A lift cylinder pushes our crawler's arm up through one pin, which is yours to design. The arm is a channel 170 mm wide outside. Measured from its middle, the cylinder's eye fills 15 mm each way and has a 25 mm self-lubricating bore. From 15.5 mm outward to the arm's flanks the pin is held in bosses, also bored 25. An M6 set screw in each boss, 48 mm from the middle, bears on the pin to hold it. The cylinder pushes with 10 kN at most, and its eye swings slowly on the pin as the arm rises. The pin goes in from the side and mustn't stand out past the flanks. Expect salt spray. We need 30 a year.

The bosses start only 0.5 mm from the eye, so the pin hardly bends. Taken as a simple beam over 31 mm, 10 kN gives 78 N m, or 51 MPa in a 25 mm pin. Shear is 10 MPa. Strength is easily met; wear in the eye and rust matter more.

I use 42CrMo4 bright bar, faced and chamfered on the lathe, ground centreless and nickel plated. The eye needs a smooth, round surface, and nickel protects it without the thickness of paint. The diameter is 24.9 mm, so the pin slides through both bosses and the eye by hand.

At 164 mm long, it ends 3 mm inside each flank. Both ends have 1 mm chamfers. There is no grease hole, since the eye lubricates itself, and no head or groove, since the set screws hold the pin. A plain cylinder can also go in either way round.

The model, in build123d:

```python
"""Rod pin."""

from build123d import *

PIN_PLAY = 0.1
ARM_W = 170
ROD_PIN_D = 25


def outline(points, plane=Plane.XY):
    """A closed outline; a third number rounds that corner."""
    area = sum(a[0] * b[1] - b[0] * a[1] for a, b in zip(points, points[1:] + points[:1]))
    with BuildSketch() as sketch:
        Polygon(*[p[:2] for p in points[:: 1 if area > 0 else -1]], align=None)
        for p in points:
            if len(p) > 2 and p[2]:
                fillet(sketch.vertices().sort_by_distance((p[0], p[1], 0))[0], p[2])
    return plane * sketch.sketch


def turned(points):
    """A piece of revolution about z, from (radius, z) points."""
    with BuildPart() as part:
        revolve(outline(points, Plane.XZ), Axis.Z)
    return part.part


d = ROD_PIN_D
length = ARM_W - 6
out = 0

r, half = (d - PIN_PLAY) / 2, length / 2

result = turned([(0, -half - out), (r - 1, -half - out), (r, 1 - half - out), (r, half - 1), (r - 1, half), (0, half)])
```
